Fingers must be kept off a shaft coupling that turns at up to 750 rpm behind a service window in a servo press. The job is the plate that closes that window.

The window is 48 wide and 49 high, in an upright flat face 74 wide. From its centre, M3 threads lie 30 to each side, at 8 and 24 up. The housing's foot juts out 25 below the centre, and the gearbox flange, flush with the face, begins 46 above it.

The head's sheet lid crosses in front of the window, from 1 below the centre to 0.5 above, with only 2 mm between its edge and the face. A fitter must be able to take the plate off and put it back with the lid in place. It carries no load beyond a push by hand. Indoors, 50 a year.

Taking this plate off past the lid decides its shape. Only 2 mm is free there, so it is flat steel, 1 mm thick, and draws out upward with about 1 mm to spare. A button-head screw would stand 2.65 mm off the face, too much to pass; all four therefore sit above the lid, and the lower part of the plate simply hangs behind it.

The plate is 72 × 55 mm. It laps the window by 12 mm on each side, where it rests on the housing, and stays on the 74 mm flat. At the top it laps by 6 mm. At the bottom it ends level with the window, 0.5 mm above the foot, since there is no room for a lap.

It is cut by laser from DC01 and coated. The 3.4 mm holes give the M3 screws some play.

The part in CadQuery (millimetres):

```python
"""Coupling cover. Its origin is the window's centre, on the housing's face; +Y is up and +Z points out of the face."""

import cadquery as cq

CLEAR = {3: 3.4, 4: 4.5, 5: 5.5, 6: 6.6, 8: 9, 10: 11, 12: 13.5}
WINDOW_H = 49
WINDOW_SCREW_PITCH, WINDOW_SCREW_RISE = (60, 16), 16  # all four stand above the lid
WINDOW_COVER_W, WINDOW_COVER_H, WINDOW_COVER_T, WINDOW_COVER_R = 72, 55, 1, 3

result = (
    cq.Workplane("XY", origin=(0, (WINDOW_COVER_H - WINDOW_H) / 2, 0))
    .box(WINDOW_COVER_W, WINDOW_COVER_H, WINDOW_COVER_T, centered=(True, True, False))
    .edges("|Z")
    .fillet(WINDOW_COVER_R)
    .faces(">Z")
    .workplane(origin=(0, WINDOW_SCREW_RISE, 0))
    .rarray(*WINDOW_SCREW_PITCH, 2, 2)
    .hole(CLEAR[3])
)
```
